Under the plastic tank of a spraying drone, this part carries the pump (440 g), its driver (160 g) and a flow meter (35 g), all hung below it on M3 × 6 screws through feet 3 mm thick. With x rearward and y to the craft's right, both from its centre, the tank offers four bosses with M4 threads at x 34 and 122, y ±88, which stand 4 mm below its floor. The pump's screws are at x 50 and 100, y -77 and -19; the driver's at x 42 and 114, y 62; the meter's at x 66, y -136 and -100. The legs pass 160 mm to each side, the place is wet with spray and shaken by the pump, and 300 are needed a year.

Three units with eight screws must hang from four bosses, and a flat plate does that with no bends. It is laser cut from 6061-T6, 112 × 240 mm, with its threads drilled and tapped in a jig.

The thickness follows from the screws. An M3 × 6 through a 3 mm foot has 3 mm left, and a 3 mm plate uses all of it, six turns of thread, with nothing standing out toward the tank.

The plate reaches to y -142 for the meter, past the last bosses. The meter is light enough to hang on that overhang.

Two windows of 84 × 40 mm take out weight where no screw needs metal. They leave 14 mm strips along both sides, and at least 7.5 mm between a window and the pump's threads. The corners have a 10 mm radius. Clearance holes of 4.5 mm meet the bosses.

The model, in build123d:

```python
"""Pump plate."""

from build123d import *

CLEAR = {3: 3.4, 4: 4.5, 5: 5.5}  # clearance holes for screws
STEP_Z = 184
BOSS_H = 4
PUMP_PLATE_POINTS = [(x, y) for x in (34, 122) for y in (-88, 88)]
PUMP_PLATE_T = 3
PUMP_PLATE_Z = STEP_Z - BOSS_H - PUMP_PLATE_T
PUMP_PLATE = (22, 134, -142, 98)
PUMP_AT, PUMP_FEET = (38, -48, PUMP_PLATE_Z - 28), [(x, y) for x in (12, 62) for y in (-29, 29)]
DRIVER_AT, DRIVER_FEET = (78, 62), [(-36, 0), (36, 0)]
METER_AT, METER_FEET = (66, -118), [(0, -18), (0, 18)]
PUMP_SCREWS = [(at[0] + x, at[1] + y) for at, feet in ((PUMP_AT, PUMP_FEET), (DRIVER_AT, DRIVER_FEET), (METER_AT, METER_FEET)) for x, y in feet]

x0, x1, y0, y1 = PUMP_PLATE
with BuildPart() as plate:
    with BuildSketch():
        with Locations(((x0 + x1) / 2, (y0 + y1) / 2)):
            RectangleRounded(x1 - x0, y1 - y0, 10)
        with Locations(((x0 + x1) / 2, PUMP_AT[1]), ((x0 + x1) / 2, 15)):
            RectangleRounded(84, 40, 10, mode=Mode.SUBTRACT)
        for d, points in ((CLEAR[4], PUMP_PLATE_POINTS), (3, PUMP_SCREWS)):
            with Locations(*points):
                Circle(d / 2, mode=Mode.SUBTRACT)
    extrude(amount=PUMP_PLATE_T)

result = plate.part
```
